- One of two upright sides of a robot's narrow neck, which carries the front axle's pivot from the body's bulkhead.
- Datum: distances run forward from the bulkhead's front face, heights from the ground.
- It joins a neck floor at height 150; two 6 mm pivot plates at 131 to 137 and 187 to 193; a 20 mm tube that crosses at 117 to 137 and another that ends against it at 263 to 283, both with tops at 343; and, from below, a stop pad at 209 to 243 with its top at 228.
- The rocking axle's steering blocks sweep 246 to 290, up to height 238.
- The pivot's grease nipple, at 161 and height 160, is served from the side.
- Hands must reach the steering motor's cables behind it. A cover goes on with five M4 screws.
- Load: 1.65 kN up on the pad.
- 40 a year.

Everything here meets one flat side, so a single 3 mm S235 plate, laser cut and welded, locates all the neighbours at once. Being flat, the same piece serves left and right.

The lower edge follows what moves below it. It runs at 150 mm along the neck floor, then steps up to 215 mm ahead of the rear pivot plate, which leaves the grease nipple open to a gun. Over the stop pad it comes to 228 mm and sits on the pad, so the axle's 1.65 kN goes into the plate's edge and not into a bracket. Ahead of the pad it rises to 255 mm, 17 mm above the highest point of the steering blocks.

A notch 20.4 mm wide and 20 mm deep in the top edge lets the cross tube pass through in one length. A window of 86 x 120 mm with 15 mm corners admits a hand to the cables. Five 6 mm holes take rivet nuts for the cover, since 3 mm is thin for an M4 thread that is undone often.

The model, in build123d:

```python
"""Neck plate. Cut back ahead of the stop pad, where the rack's block rises at full lock and full rock.

It is drawn lying flat: x runs forward, with the bulkhead's front face at x = 99, and y is the height from the ground.
"""

from build123d import *

AXLE_X = 325
TUBE = 20
DECK_Z = 345
DECK_T = 2
PLATE_T = 3
THICK_T = 6
FRAME_TOP = DECK_Z - DECK_T
BULKHEAD_X = 96
OUTRIGGER_X = 226
NOSE_X = 382
NECK_X = BULKHEAD_X + PLATE_T
NECK_Z = 150
NOSE_Z, NOTCH_X, NOTCH_Z = 255, 236, 215
PAD_Z = 222
PAD_L = 34
PAD_FRONT = AXLE_X + PAD_L / 2
RIVET_HOLE = {4: 6, 5: 7, 6: 9}
NECK_PANEL_X = 298
NECK_SCREWS = [(112, 162), (132, 162), (222, 162), (112, 312), (272, 312)]
X, Y, Z = Vector(1, 0, 0), Vector(0, 1, 0), Vector(0, 0, 1)
CUT = Mode.SUBTRACT


def at(x=0, y=0, z=0, up=Z, across=None):
    """A place whose own z points along up."""
    return Location(Plane((x, y, z), x_dir=across or (Y if abs(up.X) > 0.9 else X), z_dir=up))


def outline(corners, plane=Plane.XY):
    """A sketch through corners (u, v) or (u, v, radius)."""
    with BuildSketch(plane) as sketch:
        Polygon(*[c[:2] for c in corners], align=None)
        for c in corners:
            if len(c) > 2:
                fillet(sketch.vertices().sort_by_distance((*c[:2], 0))[0], c[2])
    return sketch.sketch


def block(xs, ys, zs, r=0, mode=Mode.ADD):
    """A box between limits, with upright edges of radius r."""
    corners = [(xs[i], ys[j], *([r] if r else [])) for i, j in ((0, 0), (1, 0), (1, 1), (0, 1))]
    extrude(outline(corners, Plane.XY.offset(zs[0])), zs[1] - zs[0], mode=mode)


def holes(d, depth, *places):
    """A hole down from each place."""
    with Locations(*places):
        Cylinder(d / 2, depth, align=(Align.CENTER, Align.CENTER, Align.MAX), mode=CUT)


def spots(points, z):
    return [at(x, y, z) for x, y in points]


def around(size, middle=0):
    return middle - size / 2, middle + size / 2


def outrigger_notch(play, below=0):
    (rear, front), floor = around(TUBE + play, OUTRIGGER_X), FRAME_TOP - TUBE - below
    return [(front, FRAME_TOP), (front, floor), (rear, floor), (rear, FRAME_TOP)]


pad_top = PAD_Z + THICK_T
corners = [(NECK_X, NECK_Z), (NOTCH_X, NECK_Z), (NOTCH_X, NOTCH_Z, 4), (NECK_PANEL_X - 4, NOTCH_Z), (NECK_PANEL_X + 2, pad_top, 4),
           (PAD_FRONT, pad_top), (PAD_FRONT, NOSE_Z, 8), (NOSE_X, NOSE_Z), (NOSE_X, FRAME_TOP), *outrigger_notch(0.4), (NECK_X, FRAME_TOP)]
with BuildPart() as piece:
    extrude(outline(corners), PLATE_T)
    block((124, 210), (180, 300), (0, PLATE_T), 15, CUT)
    holes(RIVET_HOLE[4], PLATE_T, *spots(NECK_SCREWS, PLATE_T))

result = piece.part
```
